This handle works a mixer valve on a bathroom wall: pulling it outward gives flow, swinging it sideways sets the temperature. Datum: the valve's pivot; y up, z away from the wall, in mm.
- Post: 8 mm square brass, ending 29 from the pivot. Shut, it leans 12.5 degrees down. It tilts 25 degrees outward and turns 50 degrees each way.
- A ball cover's neck, 14 wide, ends in the plane z 17.95; the handle closes on it.
- Behind: a 40 mm sleeve with its face at z 9, and a cover plate, 77 square, at z 6.
- When shut, the handle hangs plumb. Its end moves at least 25 outward and reaches no lower than 95 below the pivot.
- Fingers must fit behind it, and no fixing may show from the front.
- 45 N pull at the end, in any direction of use.
- Chromed; 8,000 a year.

The shape is a block on the post with a blade hanging from it, polished and chromed. Zinc die casting with a slide along the post makes it with little machining.

The blade ends 81.5 mm below the pivot, and 25 degrees of tilt moves it 31 mm outward. It is 17 mm wide and 7 mm thick. At its root, 66.5 mm from the end, 45 N gives 45 × 66.5 / 133 mm³ = 23 MPa. Only the head comes back to the ball cover; the blade's back lies at z 29, which leaves 23 mm for fingers in front of the cover plate.

The 8.2 mm square socket leans 12.5 degrees, like the shut post, so the blade hangs plumb. It carries the turning load, and an M4 set screw only keeps the lever on. That screw enters from below, out of sight. Pockets above the socket and at its end keep the casting's walls even.

Along both sides, the rims of the handle's front, top, end and the head's back are rounded by 0.5 mm, like the other edges. Left square, they would stay sharp under the chrome, where wet fingers grip. The head's back keeps a flat 16 mm wide, which still covers the ball cover's 14 mm neck.

CAD program (FreeCAD, mm):

```python
"""Lever."""

import math

import FreeCAD as App
import Part
from FreeCAD import Vector

SKIN_DRAFT = 0.5  # on the polished faces of the die castings
CORE_DRAFT = 1.5
EDGE_R = 0.5
CROOK_R = 3
LEVER_BACK, LEVER_FRONT, LEVER_W, LEVER_TOP, LEVER_REACH = 31, 49, 17, 7, 81.5
BLADE_T, HEAD_BOTTOM = 7, -15
LEVER_SOCKET = 8.2
LEVER_SCREW_AT = 25
CART_X = -10
CART_H = 52
CART_PIVOT = 23
LIFT = 25
PIVOT_X = CART_X + CART_PIVOT
SHUT = Vector(0, 0, 0), Vector(1, 0, 0), LIFT / 2  # the post leans down when the valve is shut


def pocket_outline(y, z, width, height, inset):
    """Rectangle with 1 mm corners at height z, drawn in by the draft."""
    r = 1 - inset
    arcs = []
    for i, (sx, sy) in enumerate(((1, 1), (-1, 1), (-1, -1), (1, -1))):
        center = Vector(sx * (width / 2 - 1), y + sy * (height / 2 - 1), z)
        points = [
            center + Vector(r * math.cos(a), r * math.sin(a), 0)
            for a in (i * math.pi / 2, (i + 0.5) * math.pi / 2, (i + 1) * math.pi / 2)
        ]
        arcs.append(Part.Arc(*points))
    edges = []
    for i, arc in enumerate(arcs):
        following = arcs[(i + 1) % 4]
        edges.append(arc.toShape())
        edges.append(Part.LineSegment(arc.EndPoint, following.StartPoint).toShape())
    return Part.Wire(edges)


def lever_cores():
    """The socket for the post and the pockets that keep the walls even, all along the post."""
    depth = CART_H - CART_PIVOT
    cores = Part.makeBox(
        LEVER_SOCKET, LEVER_SOCKET, depth, Vector(-LEVER_SOCKET / 2, -LEVER_SOCKET / 2, 0)
    )
    for y, width, height, start, end in (0, 6.5, 6.5, depth, depth + 4), (7.9, 11, 3.8, 16, depth + 1):
        inset = (end - start) * math.tan(math.radians(CORE_DRAFT))
        pocket = Part.makeLoft(
            [pocket_outline(y, start, width, height, 0), pocket_outline(y, end, width, height, inset)],
            True,
            True,
        )
        cores = cores.fuse(pocket)
    return cores.rotated(*SHUT)


def lever_side(x, inset):
    """Outline of the lever at x, drawn in by the draft."""
    back, front = LEVER_BACK - PIVOT_X + inset, LEVER_FRONT - PIVOT_X - inset
    top, tip, bottom = LEVER_TOP - inset, -LEVER_REACH + inset, HEAD_BOTTOM + inset
    under = LEVER_FRONT - PIVOT_X - BLADE_T + inset
    crook_y, crook_z = HEAD_BOTTOM - CROOK_R, LEVER_FRONT - PIVOT_X - BLADE_T - CROOK_R
    mid = (CROOK_R + inset) * math.sqrt(0.5)
    crook_start = Vector(x, crook_y, under)
    crook_end = Vector(x, bottom, crook_z)
    blade = Part.makePolygon(
        [
            Vector(x, top, back),
            Vector(x, top, front),
            Vector(x, tip, front),
            Vector(x, tip, under),
            crook_start,
        ]
    )
    crook = Part.Arc(crook_start, Vector(x, crook_y + mid, crook_z + mid), crook_end).toShape()
    head = Part.makePolygon([crook_end, Vector(x, bottom, back), Vector(x, top, back)])
    return Part.Wire(blade.Edges + [crook] + head.Edges)


def make_lever_casting():
    """Origin at the cartridge's pivot."""
    under = LEVER_FRONT - PIVOT_X - BLADE_T
    inset = LEVER_W * math.tan(math.radians(SKIN_DRAFT))
    lever = Part.makeLoft([lever_side(LEVER_W / 2, 0), lever_side(-LEVER_W / 2, inset)], True, True)

    # every edge is rounded but the two across the lever where the crook runs into the flats
    crook = App.BoundBox(
        -1, HEAD_BOTTOM - CROOK_R - 1, under - CROOK_R - 1, 1, HEAD_BOTTOM + 1, under + 1
    )
    edges = [edge for edge in lever.Edges if not crook.isInside(edge.CenterOfMass)]
    lever = lever.makeFillet(EDGE_R, edges)
    return lever.cut(lever_cores())


screw_hole = Part.makeCylinder(
    2, -HEAD_BOTTOM, Vector(0, 0, LEVER_SCREW_AT), Vector(0, -1, 0)
).rotated(*SHUT)
lever = make_lever_casting().cut(screw_hole)

result = lever
Part.show(result)
```
